On top of an upright pump motor runs a cooling fan, 176 mm across, at about 3,500 rpm. It needs a cover that lets air in from above, leads it down onto the housing's fins and keeps fingers away.

The datum is the housing's top face. The fan's blades reach 75 mm above it. The fin tips lie at 109 mm radius. The housing's barrel and the rim of the end shield on it have a radius of 89.5 mm, and round that rim, 4 mm above the datum, the end shield carries a guard ring from 97.5 to 103 mm radius. Four seats with radial M5 threads stand a quarter turn apart at 110.75 mm radius, 7.5 mm below the datum. A delivery pipe may rise beside the motor, its near side 148 mm from the shaft, and the customer's height limit is 159 mm above the datum.

The cover carries no load in service, but it gets splashed with coolant, hosed and knocked in a machine shop. 3,000 a year, please.

A round, thin shell with one open end suits drawing, so I use 1 mm DC01 sheet, pierced after the draw and painted against the coolant. At 224 mm across and 116 mm high the blank is at most √(224² + 4 × 224 × 116) = 393 mm. That is 1.75 times the finished diameter, which deep-drawing steel takes in one draw. A large radius leads from the side into the top.

The inside radius of 111 mm slips over the screw seats with 0.25 mm to spare. The skirt laps 19 mm over the housing, so the air is already between the fins when it leaves the cover. On its way there it passes the guard ring, which leaves a slot of 111 − 103 = 8 mm inside the cover and one of 97.5 − 89.5 = 8 mm round the end shield, so a finger can't reach the fan from below either. Inside, the top stands 21 mm above the blades.

Air enters through 137 square holes of 8 mm, too small for a finger, with about 8,600 mm² in all. At a pitch of 10.5 mm the webs between them are 2.5 mm wide, more than twice the sheet's thickness, so they survive the piercing.

The model, in FreeCAD:

```python
"""Fan cover. z = 0 is its lower edge, 19 mm below the housing's top face; z points up."""

import math

import FreeCAD as App
import Part
from FreeCAD import Vector

EAR_Y = 11
EAR_Z = 7.5
COWL_R, COWL_H, COWL_T, COWL_LAP = 112, 116, 1, 19
EAR_R = COWL_R - COWL_T - 0.25  # its seats on the housing
COWL_SKIN = [(COWL_R, 89, 80), (80.5, 113.6, 2), (79.3, COWL_H, 2.5)]  # the dome, then the raised grille
GRILLE_R, GRILLE_HOLE, GRILLE_PITCH = 68, 8, 10.5


def polar(r, angle):
    return r * math.cos(math.radians(angle)), r * math.sin(math.radians(angle))


def inward(start, end):
    """The unit normal of a profile side, pointing into the cover."""
    return Vector(start[1] - end[1], 0, end[0] - start[0]).normalize()


EAR_ANGLE = math.degrees(math.asin(EAR_Y / EAR_R))
GRILLE = [(i * GRILLE_PITCH, j * GRILLE_PITCH) for i in range(-7, 8) for j in range(-7, 8) if math.hypot(i, j) * GRILLE_PITCH < GRILLE_R]
COWL_SCREWS = [side + EAR_ANGLE for side in (0, 90, 180, 270)]


def cowl_form(inset):
    """The fan cover as a solid, so far inside its outer face."""
    corners = [(COWL_R, 0), *COWL_SKIN, (0, COWL_H)]
    foot = Vector(COWL_R - inset, 0, 0)
    top = Vector(0, 0, COWL_H - inset)
    edges = [Part.LineSegment(Vector(0, 0, 0), foot)]
    last = foot
    for before, corner, after in zip(corners, COWL_SKIN, corners[2:]):
        u, v, radius = corner
        n1, n2 = inward(before, corner), inward(corner, after)
        if n1.x * n2.z < n1.z * n2.x:  # a hollow corner, rounded from outside
            radius = -radius
        centre = Vector(u, 0, v) + (n1 + n2) * (radius / (1 + n1.dot(n2)))
        reach = inset - radius
        start = centre + n1 * reach
        middle = centre + (n1 + n2).normalize() * reach
        end = centre + n2 * reach
        edges += [Part.LineSegment(last, start), Part.Arc(start, middle, end)]
        last = end
    edges += [Part.LineSegment(last, top), Part.LineSegment(top, Vector(0, 0, 0))]
    profile = Part.Face(Part.Wire([e.toShape() for e in edges]))
    return profile.revolve(Vector(0, 0, 0), Vector(0, 0, 1), 360)


cowl = cowl_form(0).cut(cowl_form(COWL_T))

hole = Part.makeBox(GRILLE_HOLE, GRILLE_HOLE, 2 * COWL_T, Vector(-GRILLE_HOLE / 2, -GRILLE_HOLE / 2, COWL_H - 2 * COWL_T))
hole = hole.makeFillet(1, [e for e in hole.Edges if e.BoundBox.ZLength > COWL_T])
cowl = cowl.cut([hole.translated(Vector(x, y, 0)) for x, y in GRILLE])

cowl = cowl.cut([
    Part.makeCylinder(2.75, 6, Vector(*polar(COWL_R - 3, angle), COWL_LAP - EAR_Z), Vector(*polar(1, angle), 0))
    for angle in COWL_SCREWS
])

result = cowl
Part.show(result)
```
